To reach a robot's last axis, the drive has to cross the bend joint along its own axis. Positions run along that axis from the wrist centre. Bearings of 17 × 35 × 10 mm stand at 63 to 73 mm and at −175 to −165 mm. One mitre gear, with a 17.00 mm bore, sits from 37 to 62 mm and the other, with a 16.98 mm bore, from −164 to −150.5 mm; both have 5 mm keyways. Between −96 and −22.5 mm the shaft runs free inside a hollow one bored to 19 mm. The gear and bearing on the positive side go on last, when the far end already stands in its bearing. Peak torque is 45 N m at about 1,600 rpm, for 300 machines a year.

The 19 mm bore and the bearings leave room for one diameter, so I make a straight 17 mm shaft, 248 mm long, without shoulders. Shims between gears and bearings do the locating.

A keyway cuts 3 mm deep. Taking the remaining 14 mm as a round bar, 45 N m gives 83 MPa of shear. Quenched and tempered 42CrMo4 has ample reserve.

The order of assembly sets the fits. Most of the shaft is ground to 17.01 mm, so the far gear and bearing are pressed on at the bench. From 36 mm to the near end it is ground to 16.99 mm. There the last gear and bearing slide on with retaining compound, and no press force passes through the balls of the far bearing. Each gear has a 12 mm keyway, and both lie on the same side.

The part in FreeCAD (millimetres):

```python
"""Cross shaft."""

import FreeCAD as App
import Part
from FreeCAD import Vector

SLIDE = 0.01  # g6: a seat that a bearing or an H7 hub slides onto
GRIP = 0.012
KEY = 5
KEY_LENGTH = 12
KEY_DEPTH = 3


def spun(profile):
    """The solid of an outline of (radius, height) points about z."""
    points = [Vector(r, 0, z) for r, z in profile]
    outline = Part.makePolygon(points + points[:1])
    return Part.Face(outline).revolve(Vector(0, 0, 0), Vector(0, 0, 1), 360)


def key_seat(d, z, length=KEY_LENGTH):
    """A round-ended slot in a shaft that lies along z."""
    x = round(d) / 2 - KEY_DEPTH
    r = KEY / 2
    low, high = z - length / 2, z + length / 2
    a, b = Vector(x, -r, high - r), Vector(x, r, high - r)
    c, d = Vector(x, r, low + r), Vector(x, -r, low + r)
    rim = Part.Wire([
        Part.Arc(a, Vector(x, 0, high), b).toShape(),
        Part.LineSegment(b, c).toShape(),
        Part.Arc(c, Vector(x, 0, low), d).toShape(),
        Part.LineSegment(d, a).toShape(),
    ])
    return Part.Face(rim).extrude(Vector(KEY, 0, 0))


SHIM = 1  # behind a mitre: it carries the thrust, and is chosen on assembly to set the backlash
MODULE = 2
SHAFT_D = 17

# Pitch radii of the hand gears
HAND_PINION, HAND_IDLER, HAND_WHEEL = 26 * MODULE / 2, 26 * MODULE / 2, 50 * MODULE / 2
SMALL_MITRE_BACK = 36
CROSS_MITRE_FRONT = 37

DOME_BOSS_Z = 63
IDLER_Y = -HAND_WHEEL - HAND_IDLER
LAY_Y = IDLER_Y - HAND_IDLER - HAND_PINION
BELLY = LAY_Y - SMALL_MITRE_BACK - SHIM

start, end = BELLY - 10, DOME_BOSS_Z + 10
edge = 0.8
eased = CROSS_MITRE_FRONT - 1  # from here up the bar is ground thinner, as a sliding seat
r0 = (SHAFT_D + GRIP) / 2
r1 = (SHAFT_D - SLIDE) / 2

shaft = spun([
    (0, start),
    (r0 - edge, start),
    (r0, start + edge),
    (r0, eased),
    (r1, eased),
    (r1, end - edge),
    (r1 - edge, end),
    (0, end),
])

for z in (LAY_Y - 29.5, 50):
    shaft = shaft.cut(key_seat(SHAFT_D, z))

result = shaft
Part.show(result)
```
